- Body of a bicycle kickstand: it clamps under both chainstays and carries the folding leg.
- Datum: bolt axis, 0.5 mm below the stays' underside; x outboard, y rearward, z up.
- Stays: centres 36 to 52 mm apart. An M10 x 1.5 bolt from above pulls 6 kN; its thread reaches at least 13.7 mm down and needs 12 mm engaged.
- Pivot axis: through x 32.8, z -41, rising 26° outboard. Pin 7.92 mm outboard, 6.92 inboard; leg head 20 wide. Load 1.4 kN plus 32 Nm of tilt.
- Square to the pivot, the leg swings from 20° ahead of down to 85° behind.
- Parked, its nose pushes up with 1.35 kN, 11 to 15.8 mm ahead of the pivot.
- Folded, its flat face lands 9 mm above the pivot, from 16 mm behind it, with up to 1.2 J (1.6 J parked).
- A 17 mm spring pushes up with 440 N through a ball, R3.5, 38.3 above the pivot and 2.5 behind.
- Outdoors; 200,000 a year.

One piece must join a clamp, a slanted pivot and a spring pocket, and at 200,000 a year that is a die casting, in A380. The holes are drilled, reamed and tapped afterwards.

The flange is 5.5 mm thick and widens from 23 to 33 mm toward the pivot. Teeth 0.5 mm high grip the stays. The boss reaches 17.5 mm down, so the bolt engages at least 12.4 mm.

The body follows the pivot's 26°, with a drafted pocket open at the bottom, so it drains. Its side walls are only 1.9 mm at the pivot, so domed cheeks thicken them to 6.4 mm. The inner cheek takes 0.7 kN plus 32 Nm / 27 mm, about 1.9 kN, or 43 MPa in the bore.

A ledge in the front wall stops the parked leg. The rear wall grows to about 5 mm at its lip, where the folding leg strikes. Both stops take a blow at every fold, so their corners are rounded, and samples need a folding test.

CAD program (CadQuery, mm):

```python
"""Housing."""

import cadquery as cq
from math import atan, cos, radians, sin, tan

DRAFT = 1
THREAD = 10
FLANGE_HALF, FLANGE_BOW, FLANGE_T, FLANGE_LAND = 31, 0.8, 5.5, 2.5
FLANGE_NARROW, FLANGE_WIDE = 11.5, 16.5  # half depths at the two ends
PAD_FROM, PAD_PITCH, PAD_COLUMNS, PAD_ROWS, PAD_HEIGHT, PAD_GAP = 14.5, 4, 4, (5, 7), 0.5, 0.3
BOSS_REACH, BOSS_DEPTH, BOSS_BOTTOM, BOSS_CORNER, THREAD_MOUTH = 11.5, 17, -17.5, 7, 12.5
RIB, RIB_T = [(-28, -4), (-25.5, -9.5), (-10, -13.8), (-10, -4)], 4
PIVOT_X, PIVOT_Z, SLANT = 32.8, -41, 26
BODY_WIDTH, BODY_EDGE = 24.5, 1.2
BODY_FRONT = [(-13, 52), (-15.7, 12.6), (-20.3, 5.5), (-18, -8.2)]  # y, and height above the pivot
BODY_REAR = [(21.5, 8), (12, 52)]  # the rear wall thickens toward its lip, which stops the leg as it snaps up
CHEEK_R, DOME_HEIGHT, DOME_TOP = 16.5, 17.4, 16.8
POCKET_WIDTH, POCKET_CORNER, ROOF_T = 20.7, 0.8, 2.5  # width at the pivot
POCKET_FRONT, POCKET_REAR, POCKET_TOP = -10.2, 11.4, 41.5
PARK_LAND, STOW_LAND = 11, 15.2  # where the stops begin, from the pivot
NOSE_ROOM, POCKET_LIP = 0.4, -9.4
FLUTE_Y, FLUTE_R, FLUTE_KNEE, FLUTE_TOP = -4.7, 9, 15, 28  # room in the front wall for the stowed spring
SEAT_Y, SEAT_HEIGHT = 2.5, 38.3  # the centre of the cup that the spring cap rocks in
PIP_D, PIP_CLEAR, CUP_PLAY = 9, 1.5, 0.05  # the boss round that cup
LEAN = 20
SWING = 105
PIVOT_D = 8
PIVOT_TAIL_D = 7
HEAD_DEPTH = 21
NOSE_R = 15.8
BALL_R = 3.5


def turned(point, angle):
    (x, y), a = point, radians(angle)
    return x * cos(a) - y * sin(a), x * sin(a) + y * cos(a)


PIVOT = cq.Location((PIVOT_X, 0, PIVOT_Z), (0, 1, 0), -SLANT)


def outline(plane, points, rounds=()):
    """A closed wire on a named plane; rounds pairs corners with their radii."""
    plane = cq.Plane.named(plane)
    face = cq.Face.makeFromWires(cq.Wire.makePolygon([plane.toWorldCoords(p) for p in points], close=True))
    for corner, radius in rounds:
        target = plane.toWorldCoords(corner)
        nearest = min(face.Vertices(), key=lambda v: (v.Center() - target).Length)
        face = face.fillet2D(radius, [nearest])
    return face.outerWire()


def drafted(wire, way, draft=DRAFT):
    """Extrude a wire both ways, narrowing at the draft angle and keeping inner corners sharp."""
    way = cq.Vector(*way)
    inset = wire.offset2D(-way.Length * tan(radians(draft)), "intersection")[0]
    one, other = (cq.Solid.makeLoft([wire, inset.moved(cq.Location(w))]) for w in (way, way * -1))
    return cq.Workplane(obj=one.fuse(other).clean())


def above(z):
    """All the room above a height."""
    return cq.Workplane("XY", origin=(0, 0, z)).box(200, 200, 100, centered=(True, True, False))


def housing_pocket(reach=25):
    # The room between the cheeks, with the spring cap's cup and both stops, which slope like the head's drafted faces
    stow = lambda s: turned((HEAD_DEPTH / 2, -s), SWING - LEAN)
    ledge = (-NOSE_R - NOSE_ROOM, 0)
    side = outline(
        "YZ",
        [(-24, -reach), (24, -reach), stow(STOW_LAND + 8), stow(STOW_LAND), (POCKET_REAR, POCKET_TOP), (POCKET_FRONT, POCKET_TOP),
         (-PARK_LAND, 0), ledge, (ledge[0] + POCKET_LIP * tan(radians(DRAFT)), POCKET_LIP), (-23, POCKET_LIP)],
        [(corner, POCKET_CORNER + 0.3) for corner in (ledge, stow(STOW_LAND))],
    )
    half_width = lambda z: POCKET_WIDTH / 2 - z * tan(radians(DRAFT))
    width = (
        cq.Workplane("XZ", origin=(0, 30, 0))
        .polyline([(-half_width(-reach), -reach), (half_width(-reach), -reach), (half_width(50), 50), (-half_width(50), 50)])
        .close()
        .extrude(60)
    )
    flute = (
        cq.Workplane("XZ", origin=(0, FLUTE_Y, 0))
        .polyline([(0, -1), (FLUTE_R, -1), (FLUTE_R - 0.3, FLUTE_KNEE), (FLUTE_R / 2, FLUTE_TOP), (0, FLUTE_TOP)])
        .close()
        .revolve(360, (0, 0, 0), (0, 1, 0))
    )
    pip = cq.Solid.makeCone(PIP_D / 2, PIP_D / 2 + 1, BALL_R, cq.Vector(0, SEAT_Y, SEAT_HEIGHT + PIP_CLEAR), cq.Vector(0, 0, 1))
    cup = cq.Workplane("XY", origin=(0, SEAT_Y, SEAT_HEIGHT - CUP_PLAY)).sphere(BALL_R + CUP_PLAY)
    pocket = (
        drafted(side, (BODY_WIDTH / 2, 0, 0))
        .intersect(width)
        .edges()
        .filter(lambda e: abs(e.Center().x) > POCKET_WIDTH / 2 - 1 and abs(e.Center().y) < 21 and -9 < e.Center().z)
        .fillet(POCKET_CORNER)
        .union(flute)
        .cut(pip)
    )
    return cq.Workplane(obj=pocket.val().moved(PIVOT)).cut(above(-ROOF_T)).union(cq.Workplane(obj=cup.val().moved(PIVOT)))


def housing_body():
    """The slanted body and its domed cheeks, about the pivot."""
    side = outline("YZ", [*BODY_FRONT, (0, -10), *BODY_REAR], zip(BODY_FRONT[1:], (5, 7, 2)))
    body = (
        cq.Workplane("YZ")
        .newObject([side])
        .toPending()
        .extrude(BODY_WIDTH, both=True)
        .intersect(drafted(cq.Workplane("XZ").rect(BODY_WIDTH, 120).val(), (0, 25, 0)))
        .edges()
        .filter(lambda e: abs(e.Center().x) > BODY_WIDTH / 2 - 1 and abs(e.Center().y) > 10 and e.Center().z < 50)
        .filter(lambda e: (e.Center().y < 0 and e.Center().z > -8.6) or e.Center().z > 20)
        .fillet(BODY_EDGE)
    )
    rim = BODY_WIDTH / 2 - 0.1
    rise = DOME_HEIGHT - rim
    dome_r = (rise**2 + CHEEK_R**2) / (2 * rise)
    half_arc = atan(rise / CHEEK_R)
    x, y = DOME_HEIGHT - dome_r * (1 - cos(half_arc)), dome_r * sin(half_arc)
    cheeks = (
        cq.Workplane("XY")
        .moveTo(-DOME_HEIGHT, 0)
        .threePointArc((-x, y), (-rim, CHEEK_R))
        .lineTo(rim, CHEEK_R)
        .threePointArc((x, y), (DOME_HEIGHT, 0))
        .close()
        .revolve(360, (0, 0, 0), (1, 0, 0))
        .edges("%CIRCLE")
        .filter(lambda e: abs(e.radius() - CHEEK_R) < 0.01)
        .fillet(1)
    )
    # flats for the pivot pin's head and tail
    flats = drafted(cq.Workplane("XZ").rect(2 * DOME_TOP, 120).val(), (0, 25, 0))
    return body.union(cheeks).intersect(flats)


def housing_casting():
    half_depth = lambda x: (FLANGE_NARROW + FLANGE_WIDE) / 2 + x * (FLANGE_WIDE - FLANGE_NARROW) / (2 * FLANGE_HALF)
    tip = FLANGE_HALF + FLANGE_BOW
    # flange
    profile = outline("XZ", [(-tip - 1, 2), (-tip - 1, 1 - FLANGE_LAND), (FLANGE_T - FLANGE_LAND - tip, -FLANGE_T),
                             (tip - FLANGE_T + FLANGE_LAND, -FLANGE_T), (tip + 1, 1 - FLANGE_LAND), (tip + 1, 2)])
    flange = (
        cq.Workplane("XY")
        .polyline([(-tip, 0), (-FLANGE_HALF, -FLANGE_NARROW), (FLANGE_HALF, -FLANGE_WIDE),
                   (tip, 0), (FLANGE_HALF, FLANGE_WIDE), (-FLANGE_HALF, FLANGE_NARROW)])
        .close()
        .extrude(-FLANGE_T - 1)
        .edges("|Z")
        .filter(lambda e: abs(e.Center().y) > 1)
        .fillet(1)
        .intersect(drafted(profile, (0, 20, 0)))
    )
    # grip grids
    pads = []
    for side, rows in zip((-1, 1), PAD_ROWS):
        for column in range(PAD_COLUMNS):
            x0, x1 = sorted(side * (PAD_FROM + column * PAD_PITCH + x) for x in (PAD_GAP, PAD_PITCH))
            for row in range(rows):
                y = lambda x, edge: (half_depth(x) - PAD_GAP) * (2 * (row + edge) / rows - 1) + PAD_GAP * (0.5 - edge)
                pads.append(outline("XY", [(x0, y(x0, 0)), (x1, y(x1, 0)), (x1, y(x1, 1)), (x0, y(x0, 1))]))
    grids = cq.Workplane("XY").newObject(pads).toPending().extrude(PAD_HEIGHT, taper=30)
    # bolt boss and rib
    boss = (
        drafted(outline("XZ", [(-BOSS_REACH, -2), (-BOSS_REACH, BOSS_BOTTOM), (PIVOT_X - 15, BOSS_BOTTOM), (PIVOT_X - 15, -2)]),
                (0, BOSS_DEPTH / 2, 0))
        .edges("|Z")
        .filter(lambda e: e.Center().x < 0 and abs(e.Center().y) > 1)
        .fillet(BOSS_CORNER)
        .edges()
        .filter(lambda e: e.Center().z < BOSS_BOTTOM + 0.5 and e.Center().x < 10 and abs(e.Center().y) > 0.1)
        .fillet(1.5)
    )
    rib = drafted(outline("XZ", RIB), (0, RIB_T / 2, 0), 5)
    # body
    body = cq.Workplane(obj=housing_body().val().moved(PIVOT)).cut(above(-2))
    # the seam where the boss runs into the body's flank
    seam = cq.selectors.BoxSelector((3, -BOSS_DEPTH / 2 - 0.5, BOSS_BOTTOM - 0.5), (9, BOSS_DEPTH / 2 + 0.5, -FLANGE_T - 1))
    return (
        flange.union(grids)
        .union(boss)
        .union(rib)
        .union(body)
        .edges(seam)
        .fillet(1)
        .cut(housing_pocket())
    )


housing = housing_casting().pushPoints([(0, 0)]).cskHole(THREAD, THREAD_MOUTH, 90, depth=1 - BOSS_BOTTOM)
for diameter, way in ((PIVOT_D, 1), (PIVOT_TAIL_D, -1)):
    pin = cq.Workplane("YZ").circle(diameter / 2).extrude(way * (DOME_TOP + 1))
    housing = housing.cut(cq.Workplane(obj=pin.val().moved(PIVOT)))

result = housing
```
